A quiet gear wheel is wanted for a recliner drive, greased, at 10% duty and 336 rpm, to give 11:1 with a two-start right-hand steel worm and pass 1.93 N m to a shaft. The worm has module 1.25, a pitch diameter of 8 mm and a thread thinned by 0.45 mm, and its axis crosses 19 mm from the wheel's; measured along the shaft from that crossing, the 12 mm shaft with flats 8.5 mm apart has a shoulder at −14 mm, a brake disc 22 mm in diameter lies from 2 to 4 mm, a drum follows at 4 mm, and a housing cradle of 17.4 mm bore supports the wheel at −11 mm. Make 100,000 a year.

Two starts and 11:1 give 22 teeth. Acetal runs quietly on steel and needs little grease. The blank is moulded with its flatted bore, and the teeth are hobbed, so their form doesn't depend on shrinkage and the mould needs no turning core.

The teeth slant 18.2° to match the worm, which makes the pitch diameter 28.95 mm. Shifting them by 0.42 module fills the 19 mm centre distance. They carry 1.93 N m / 14.5 mm = 133 N, and are 0.25 mm thicker, where the worm's thread gives way by 0.45 mm; the other 0.2 mm is backlash. Flank wear still needs a life test.

The rim is 8 mm wide with a 3 mm web under the mesh, backed by six ribs. A recess in the back takes the brake disc. The 17 mm hub reaches forward through the cradle to the shoulder. A 6 mm land in the bore grips the shaft by 0.04 mm a side, and the grip fades out towards both ends, so the wheel can be pressed on.

The part in build123d (millimetres):

```python
"""Worm wheel."""

from functools import cache
from math import acos, asin, atan, cos, degrees, pi, radians, sin, tan
from build123d import *

CENTRES = 19  # from the wheel's axis to the worm's
WORM_X = 38
DRAFT = 1
FINE_DRAFT = 0.5
SCREW_D = 14
HUB_X = 24
SEAT_D = 12
SEAT_END = 40
SEAT_FLATS = 8.5
DISC_D = 22
MODULE = 1.25
TEETH = 22
WORM_STARTS = 2
WORM_PITCH_D = 8
PRESSURE = 20
THICKEN = 0.25  # the acetal teeth are thicker by this, and the steel thread is thinner by this and 0.2 of backlash
HELIX = degrees(asin(WORM_STARTS * MODULE / WORM_PITCH_D))
WHEEL_PITCH_D = TEETH * MODULE / cos(radians(HELIX))
SHIFT = (CENTRES - (WHEEL_PITCH_D + WORM_PITCH_D) / 2) / MODULE
WHEEL_D = WHEEL_PITCH_D + 2 * MODULE * (1 + SHIFT)
WHEEL_W, WHEEL_RIM_D, WHEEL_WEB, WHEEL_RIBS, HUB_D, HUB_PLAY = 8, 23, 3, 6, 17, 0.3
SEAT_GRIP, SEAT_LAND = 0.04, 6  # a side, over a land in the middle of the bore: the wheel is pressed on


def polar(radius, angle, about=(0, 0)):
    return about[0] + radius * cos(radians(angle)), about[1] + radius * sin(radians(angle))


def lean(height, angle=DRAFT):
    """How far a drafted face moves over that height."""
    return height * tan(radians(angle))


def turned(points):
    """Half section, as (radius, z), of a piece that is round about Z."""
    with BuildSketch(Plane.XZ) as section:
        Polygon(*points, align=None)
    return section.sketch


def keyed_hole(d, play, height=0):
    """A hole of that diameter with two flats, wider all round by play than the shaft."""
    with BuildSketch(Plane.XY.offset(height)) as hole:
        Circle(d / 2 + play)
        Rectangle(SEAT_FLATS + 2 * play, SCREW_D, mode=Mode.INTERSECT)
    return hole.sketch


@cache
def wheel_blank():
    """The worm wheel as moulded, about the middle of its rim. The web lies under the mesh, and the brake disc sits in its back."""
    front, back, half = HUB_X - WORM_X, SEAT_END - HUB_PLAY - WORM_X, WHEEL_W / 2
    hub, rim, web, recess = HUB_D / 2, WHEEL_RIM_D / 2, back - WHEEL_WEB, DISC_D / 2 + 0.4
    with BuildPart() as wheel:
        revolve(turned([(0, front), (hub - 0.4, front), (hub - lean(web - front, FINE_DRAFT), front + 0.4), (hub, web), (rim - lean(web + half), web), (rim, -half),
                        (WHEEL_D / 2, -half), (WHEEL_D / 2, half), (recess + lean(half - back), half), (recess, back), (0, back)]))
        with BuildSketch(Plane.XY.offset(web)):
            with PolarLocations((hub + rim) / 2, WHEEL_RIBS):
                Rectangle(rim - hub + 1.5, 1.8)
        extrude(amount=0.5 - half - web, taper=DRAFT)
        middle, mouth = (front + back) / 2, (back - front - SEAT_LAND) / 2
        extrude(keyed_hole(SEAT_D, -SEAT_GRIP, middle), SEAT_LAND / 2, both=True, mode=Mode.SUBTRACT)
        for way in (1, -1):
            extrude(keyed_hole(SEAT_D, -SEAT_GRIP, middle + way * SEAT_LAND / 2), way * mouth, taper=-FINE_DRAFT, mode=Mode.SUBTRACT)
        extrude(keyed_hole(SEAT_D, 0.5 - SEAT_GRIP, front), 0.5, taper=45, mode=Mode.SUBTRACT)
    return wheel.part


def tooth_gap():
    """One involute gap of the wheel, on +X, square to the axis."""
    pitch_r, angle = WHEEL_PITCH_D / 2, atan(tan(radians(PRESSURE)) / cos(radians(HELIX)))
    base_r, root_r, out_r = pitch_r * cos(angle), pitch_r - (1.25 - SHIFT) * MODULE, WHEEL_D / 2 + 0.2
    at_base = (pi / 2 - 2 * SHIFT * tan(radians(PRESSURE)) - THICKEN / MODULE) / TEETH - (tan(angle) - angle)
    radii = [base_r + (out_r - base_r) * (k / 4) ** 1.5 for k in range(5)]
    flank = [polar(r, degrees(at_base + tan(acos(base_r / r)) - acos(base_r / r))) for r in radii]
    root = polar(root_r, 0.7 * degrees(at_base))
    with BuildSketch() as gap:
        with BuildLine():
            Spline(*flank)
            Line(root, flank[0])
            mirror(about=Plane.XZ)
            for x, y in (root, flank[-1]):
                Line((x, y), (x, -y))
        make_face()
    return gap.face()


twist = degrees((WHEEL_W + 0.4) * tan(radians(HELIX)) / (WHEEL_PITCH_D / 2))
gap = Solid.extrude_linear_with_rotation(tooth_gap(), (0, 0, 0), (0, 0, WHEEL_W + 0.4), twist)
with BuildPart() as wheel:
    add(wheel_blank())
    with Locations((0, 0, -WHEEL_W / 2 - 0.2)), PolarLocations(0, TEETH, start_angle=90 - twist / 2):
        add(gap, mode=Mode.SUBTRACT)

result = wheel.part
```
